- Covers the cables where they pass from a robot's turning base into its shoulder joint.
- Datum: the shoulder's axis, on the outer face of the upright that carries the joint.
- Upright: straight sides 70 mm apart below the axis, a round top of 44 mm radius. The top of its foot lies 45 mm below the axis.
- Three 1.9 mm wires come out of a slot in that face, 15 mm wide and from 17.5 to 44.5 mm below the axis. They climb 8 mm off the face and turn into a 13 mm hole on the axis.
- An M4 thread runs through the upright, 15 mm above the axis. The other screws in that face are flush.
- It turns with the upright. Loads are knocks and brushing past rubble.
- Outdoors; the cable holes have their own seals.
- It comes off whenever the wires are changed. 60 a year.

Sixty a year don't pay for a mould, and milling a thin arched shell would waste most of a block. I print it from PA12 powder with a 2 mm wall.

The shell is a half dome round the shoulder's axis with straight legs down to the foot. It is 70 mm wide at the upright, to match its sides, and stands 29 mm off the face. Rounded corners let rubble slide off. It is open toward the upright, where the wires come in, and at the bottom, and ends 0.3 mm above the foot.

One M4 screw holds it. Its post stands 15 mm above the axis, 3.5 mm clear of the cable hole. The screw's head is sunk to a seat 24 mm off the face, so a 30 mm screw reaches 6 mm into the thread.

The model, in FreeCAD:

```python
"""Shoulder cover."""

import math
import FreeCAD as App
import Part
from FreeCAD import Vector

CLEAR = {2.5: 2.9, 3: 3.4, 4: 4.5, 5: 5.5, 6: 6.6, 8: 9, 10: 11, 12: 12.5}
YAW_Z = 508
SHOULDER_Z = 563
BRACKET_T = 10
COVER_WALL = 2
COVER_SCREW = 15
SHOULDER_COVER, SHOULDER_SEAT = [(35, 0), (35, 6), (25, 13), (23.5, 29), (0, 29)], 24  # half width, and height off the bracket


def rod(d, z0, z1, x):
    return Part.makeCylinder(d / 2, z1 - z0, Vector(x, 0, z0))


RISE = SHOULDER_Z - YAW_Z


def cover_boss(cover, x, seat, top, outside):
    """The post that takes a cover's screw."""
    post = rod(10, 0, top, x).common(outside)
    cover = cover.fuse(post).removeSplitter()
    cover = cover.cut(rod(CLEAR[4], 0, top, x))
    return cover.cut(rod(8, seat, top, x)).removeSplitter()


def rounded_profile(points, radii):
    """A closed face through the points; radii maps a point's index to its corner radius."""
    edges = []
    start = points[0]
    for i, radius in sorted(radii.items()):
        corner = points[i]
        a = (points[i - 1] - corner).normalize()
        b = (points[i + 1] - corner).normalize()
        half_angle = a.getAngle(b) / 2
        reach = radius / math.tan(half_angle)
        middle = corner + (a + b).normalize() * (radius / math.sin(half_angle) - radius)
        # straight points before this corner
        first = corner + a * reach
        for p in points[len(edges) // 2 + 1:i] if not edges else []:
            edges.append(Part.LineSegment(start, p).toShape())
            start = p
        edges.append(Part.LineSegment(start, first).toShape())
        start = corner + b * reach
        edges.append(Part.Arc(first, middle, start).toShape())
    for p in points[max(radii) + 1:] + [points[0]]:
        edges.append(Part.LineSegment(start, p).toShape())
        start = p
    return Part.Face(Part.Wire(edges))


def make_shoulder_cover():
    """An arch about the shoulder's axis; its x points up."""
    def arch(wall):
        points = [Vector(0, max(r - wall, 0), z - wall) for r, z in SHOULDER_COVER]
        half = rounded_profile([Vector(0, 0, -wall)] + points, {2: 8 - wall, 3: 6 + wall, 4: 6 - wall})
        crown = half.revolve(Vector(0, 0, 0), Vector(0, 0, 1), -180)
        leg = half.extrude(Vector(-(RISE - BRACKET_T - 0.3 + wall), 0, 0))
        other_leg = leg.mirror(Vector(0, 0, 0), Vector(0, 1, 0))
        return crown.multiFuse([leg, other_leg]).removeSplitter()

    outside = arch(0)
    cover = outside.cut(arch(COVER_WALL))
    return cover_boss(cover, COVER_SCREW, SHOULDER_SEAT, SHOULDER_COVER[-1][1], outside)


result = make_shoulder_cover()
Part.show(result)
```
